- Holds a small worm gearbox level, in line with the shaft it drives. Two a year, one for each side of a robot.
- Datum: x from the driven shaft's axis, plus toward the robot's outside; y along the shaft from the face of the plate that carries its bearing.
- Gearbox: 68 g, foot 11 below the axis, M3 holes at x −21, y 18.5 and 57.5. It reacts up to 0.4 N·m about the shaft.
- Support at the bearing plate: bracket under the shelf, M3 holes at x −15 and 3, y 7.5.
- Support at the far end: a post from x −40 to −4, y 73 to 76, whose top meets the shelf's underside 14 below the axis. Its bracket has M3 holes at x −32 and −12, y 65.5.
- The robot's side is at x 12.

The gearbox's foot is 11 below the shaft and the post ends at 14, so the shelf is exactly 3 thick. Laser-cut acrylic sheet of that thickness needs no further work, and one drawing serves both sides: the second shelf is turned over.

It runs from x −40 to 11, so it covers the post's width and stops 1 short of the robot's side. Along the shaft it starts 0.2 off the bearing plate, so that it drops in without force, and ends flush with the post at 76, resting on its top.

Six 3.4 holes match the gearbox and the two brackets; their play lets me line the gearbox up before tightening. If the two ends share the 0.4 N·m, each pair of bracket screws, 18 or 20 apart, sees about 10 N a screw. The corners are rounded to 2.

The model, in FreeCAD:

```python
"""Gearbox shelf.

x and y run from the robot's middle, so the brief's datum lies at x 112, y 77.
z = 0 is the middle of the sheet, 12.5 below the shaft's axis.
"""

import FreeCAD as App
import Part
from FreeCAD import Vector

SHEET = 3
M3_CLEAR = 3.4
TAB_PLAY = 0.2
CORNER_R = 2
ANGLE_GAUGE = 7.5
SHORT_ANGLE, SHORT_SPREAD = 30, 9  # bracket at the bearing plate: its length, and its two holes' distance from its middle
LONG_SPREAD = 10
BODY_L = 300
SHAFT_X = 112
UPRIGHT_Y = 74
UPRIGHT_X = 91
HOLDER_X = -21
LUG_Y = 19.5
GEARBOX_Y = 115
SHELF_X = (72, 123)
SHELF_Y = UPRIGHT_Y + SHEET + TAB_PLAY
LEDGE_X = UPRIGHT_X + SHORT_ANGLE / 2  # middle of the bracket on the bearing plate, which carries this end of the shelf
POST_X = 90


def holes(points, d=M3_CLEAR):
    return [Part.makeCylinder(d / 2, SHEET + 2, Vector(x, y, -SHEET / 2 - 1)) for x, y in points]


def span(across, up):
    """A rectangle between two values each way."""
    corner = Vector(min(across), min(up), -SHEET / 2)
    return Part.makePlane(abs(across[1] - across[0]), abs(up[1] - up[0]), corner)


def pair(middle, spread):
    return middle - spread, middle + spread


shelf = span(SHELF_X, (SHELF_Y, BODY_L / 2 + SHEET)).extrude(Vector(0, 0, SHEET))
corners = [e for e in shelf.Edges if abs(e.Vertexes[0].Z - e.Vertexes[1].Z) > SHEET / 2]
shelf = shelf.makeFillet(CORNER_R, corners)
shelf = shelf.cut(
    holes([(x, BODY_L / 2 - ANGLE_GAUGE) for x in pair(POST_X, LONG_SPREAD)])
    + holes([(x, UPRIGHT_Y + SHEET + ANGLE_GAUGE) for x in pair(LEDGE_X, SHORT_SPREAD)])
    + holes([(SHAFT_X + HOLDER_X, y) for y in pair(GEARBOX_Y, LUG_Y)])
)

result = shelf
Part.show(result)
```
